On a rubber-tracked machine, this piece passes the push of a tensioning screw to one end of the front idler's axle. It slides on the flat outer face of the track frame, and the 20 mm axle comes through it, held by an M16 nut of 24 mm across flats on a 30 mm washer. The M10 screw runs parallel to that face, 19 mm off it, and pushes from behind; the fixed lug that guides it comes as near as 92 mm behind the axle, and a nut 8.4 mm thick lies in front of the lug. Reversing at full torque loads each piece with 1.2 kN along the screw. Sand and salt water reach it. Four are needed a year.

The screw is offset from the sliding face, so the piece has to be an angle: one leg on the frame with the axle's hole, one leg standing up for the screw. A single bend in 4 mm S235 does that, laser-cut first.

The screw acts 17 mm from the middle of the plate, so the bending moment is 1,200 × 17 = 20,400 N·mm. Over a width of 44 mm and 4 mm of thickness that gives 174 MPa, below the 235 MPa yield.

The hole is 20.3 mm for a free fit. The upright leg's back lies 43 mm behind the axle, which leaves a socket room round the M16 nut and stays well clear of the lug. That leg reaches 31 mm out, 7 mm past the screw, for the weld that joins them. The piece is tumbled, then zinc-plated with its screw.

The model, in CadQuery:

```python
"""Tension yoke."""

import cadquery as cq

CHANNEL_T = 4
CHANNEL_BEND = 5
YOKE_HIGH, YOKE_BACK, YOKE_OUT = 44, 34, 31

bend_out = CHANNEL_BEND + CHANNEL_T

yoke = (
    cq.Workplane("XZ")
    .moveTo(YOKE_HIGH / 2, 0)
    .lineTo(-YOKE_BACK, 0)
    .tangentArcPoint((-bend_out, bend_out))
    .lineTo(-YOKE_BACK - bend_out, YOKE_OUT)
    .lineTo(-YOKE_BACK - CHANNEL_BEND, YOKE_OUT)
    .lineTo(-YOKE_BACK - CHANNEL_BEND, bend_out)
    .tangentArcPoint((CHANNEL_BEND, -CHANNEL_BEND))
    .lineTo(YOKE_HIGH / 2, CHANNEL_T)
    .close()
    .extrude(YOKE_HIGH / 2, both=True)
    .edges("|Z and >X")
    .fillet(4)
    .cut(cq.Workplane("XY").circle(10.15).extrude(CHANNEL_T))
)

result = yoke
```
